- Inner wall of a robot's left track frame; 100 a year. Mud and damp.
- Datum: sprocket axis, x rearward, z up.
- Gearmotor inboard: 52 mm face, 30 mm pilot, four M4 threads on a 42 mm circle at 45°. The sprocket turns 1.5 mm outboard of the plate; belt bars sweep to radius 28.5.
- 10 mm pins at (50, -39), (160, -39), (270, -39), (380, -39), (189, 9), (302, 9).
- From each lower pin: M4 screws arrive from outboard at (60.9, 15.5) and (70.4, 28.4), and one from inboard at (65.6, 22). A wheel axle with 21 mm bearing flanges sits at (41, -30) and lifts 9 mm. A hull screw behind (11, 27) needs a key.
- Tension block: M4 threads at (399, 4) and (399, 24).
- Idler axis (517, 14), 21 mm flanges, moves 27 mm forward.
- Loads: 10 N m drive torque; 250 N at a wheel.

Every pin and screw meets this wall at a right angle, so it is a flat laser-cut plate of 6061-T6, tapped and countersunk afterwards and anodised against the damp.

The sprocket sets the detail at the motor. With 1.5 mm of space no screw head can stand proud, so the four motor screws are countersunk from outboard. An M4 head sinks 2.5 mm; a 4 mm plate leaves 1.5 mm under it. The same 4 mm gives the eight spring-seat screws one diameter of thread.

Round the motor the plate is a 55 mm disc. It covers the 52 mm gearbox face and clears the belt's bars by 1 mm.

Notches of 24 mm radius in the lower edge let the wheel bearings rise. A 23 mm slot, open at the rear, lets the idler come forward by 27 mm. Four slanted windows, 26 x 8 mm, admit a key to the hull screws. The countersinks make the plate left-handed.

The model, in build123d:

```python
"""Inner side plate left.

x runs rearward from the robot's middle and y is the height over the floor, so the sprocket's axis, the brief's datum, lies at (-256, 107).
z = 0 is the middle of the plate's thickness, and +z points outboard.
"""

import math
from functools import cache
from build123d import *

STIFFENER_X = (-67, 46)
CLEAR = {2.5: 2.9, 3: 3.4, 4: 4.5, 5: 5.5, 6: 6.6, 8: 9}
BELT_T = 6
TREAD_H = 3
WHEEL_X = (-165, -55, 55, 165)
WHEEL_D = 58
WHEEL_Z = BELT_T + TREAD_H + WHEEL_D / 2
SPROCKET = (-256, 107)
IDLER = (261, 121)
INNER_T = 4
FRAME_LOW = 52
FRAME_TOP = 126
ARM_BACK = 41
ARM_DROP = 30
ARM_SLOPE = math.degrees(math.atan2(ARM_DROP, ARM_BACK))
PIVOTS = [(x - ARM_BACK, WHEEL_Z + ARM_DROP) for x in WHEEL_X]
UPPER_POSTS = [(x, 116) for x in STIFFENER_X]
POSTS = PIVOTS + UPPER_POSTS
WINDOWS = [(x + 11, z + 27) for x, z in PIVOTS]
SEAT_U = 40
SEAT_SCREWS_V = (48.5, 64.5)
SEAT_KEEPER_V = sum(SEAT_SCREWS_V) / 2
AXLE_D = 10
TENSION_X = 143
TENSION_SCREW = 10
SLACKEN = 27
GEARBOX_D = 52
GEARBOX_PCD = 42
GEARBOX_PILOT = 30


def polar(r, angle):
    return r * math.cos(math.radians(angle)), r * math.sin(math.radians(angle))


def circle_of(pcd, count, start=0):
    return [polar(pcd / 2, start + 360 * k / count) for k in range(count)]


def outline(points, plane=Plane.XY):
    """A closed sketch through points; a third number rounds that corner."""
    with BuildSketch() as sketch:
        turn = sum(a[0] * b[1] - a[1] * b[0] for a, b in zip(points, points[1:] + points[:1]))
        Polygon(*[p[:2] for p in (points if turn > 0 else points[::-1])], align=None)
        for x, y, r in [p for p in points if len(p) > 2 and p[2]]:
            fillet(sketch.vertices().sort_by_distance((x, y, 0))[0], r)
    return plane * sketch.sketch


def drill(points, d, z0, z1, plane=Plane.XY, mode=Mode.SUBTRACT):
    """Holes (or, added, pins) of diameter d at points of plane, between two levels over it."""
    with Locations(*[plane * Pos(x, y, (z0 + z1) / 2) for x, y in points]):
        Cylinder(d / 2, abs(z1 - z0), mode=mode)


def pins(points, d, z0, z1, plane=Plane.XY):
    drill(points, d, z0, z1, plane, Mode.ADD)


def countersink(points, m, z, plane=Plane.XY):
    """Seats for ISO 10642 heads in the face at z, which looks along the plane's normal."""
    with Locations(*[plane * Pos(x, y, z - 0.31 * m) for x, y in points]):
        Cone(m / 2, 1.12 * m, 0.62 * m, mode=Mode.SUBTRACT)


def shifted(points, by):
    return [(by[0] + x, by[1] + y) for x, y in points]


def on_arm(u, v):
    """A point given along and square to the swing arm, from its pivot."""
    return tuple(Vector(u, v).rotate(Axis.Z, -ARM_SLOPE))[:2]


SEAT_SCREWS = [p for pivot in PIVOTS for p in shifted([on_arm(SEAT_U, v) for v in SEAT_SCREWS_V], pivot)]
SEAT_KEEPERS = [p for pivot in PIVOTS for p in shifted([on_arm(SEAT_U, SEAT_KEEPER_V)], pivot)]
TENSION_SCREWS = [(TENSION_X, IDLER[1] + s * TENSION_SCREW) for s in (-1, 1)]
TAIL_TOP = IDLER[1] + 17
MOTOR_SCREWS = shifted(circle_of(GEARBOX_PCD, 4, 45), SPROCKET)


def frame_sketch(front, top):
    """A side plate: its own front end and top edge, a notch for each axle and a window over each pivot."""
    tail = IDLER[0] - 12
    with BuildSketch() as plate:
        add(outline(front + [(PIVOTS[0][0] - 12, FRAME_LOW, 10), (WHEEL_X[-1], FRAME_LOW), (WHEEL_X[-1] + 24, 72), (tail, 100, 4), (tail, TAIL_TOP, 2)] + top))
        with Locations(*[(x + 1, FRAME_LOW) for x in WHEEL_X]):
            Circle(24, mode=Mode.SUBTRACT)
        with Locations((IDLER[0] - SLACKEN / 2, IDLER[1])):
            SlotCenterToCenter(SLACKEN, 23, mode=Mode.SUBTRACT)
        with Locations(*WINDOWS):
            SlotOverall(26, 8, rotation=45, mode=Mode.SUBTRACT)
    return plate.sketch


@cache
def make_inner_plate(hand):
    """hand is 1 on the left and -1 on the right: the motor's screws are countersunk from outside."""
    with BuildPart() as plate:
        extrude(frame_sketch([(SPROCKET[0], FRAME_TOP), (SPROCKET[0], SPROCKET[1] - 20)], [(TENSION_X - 9, TAIL_TOP, 4), (TENSION_X - 14, FRAME_TOP)]), INNER_T / 2, both=True)
        pins([SPROCKET], GEARBOX_D + 3, -INNER_T / 2, INNER_T / 2)
        drill([SPROCKET], GEARBOX_PILOT + 0.2, -INNER_T, INNER_T)
        drill(POSTS, AXLE_D + 0.2, -INNER_T, INNER_T)
        drill(SEAT_SCREWS, 4, -INNER_T, INNER_T)
        drill(SEAT_KEEPERS + TENSION_SCREWS + MOTOR_SCREWS, CLEAR[4], -INNER_T, INNER_T)
        countersink([(x, hand * y) for x, y in MOTOR_SCREWS], 4, INNER_T / 2, Plane(origin=(0, 0, 0), x_dir=(1, 0, 0), z_dir=(0, 0, hand)))
    return plate.part


result = make_inner_plate(1)
```
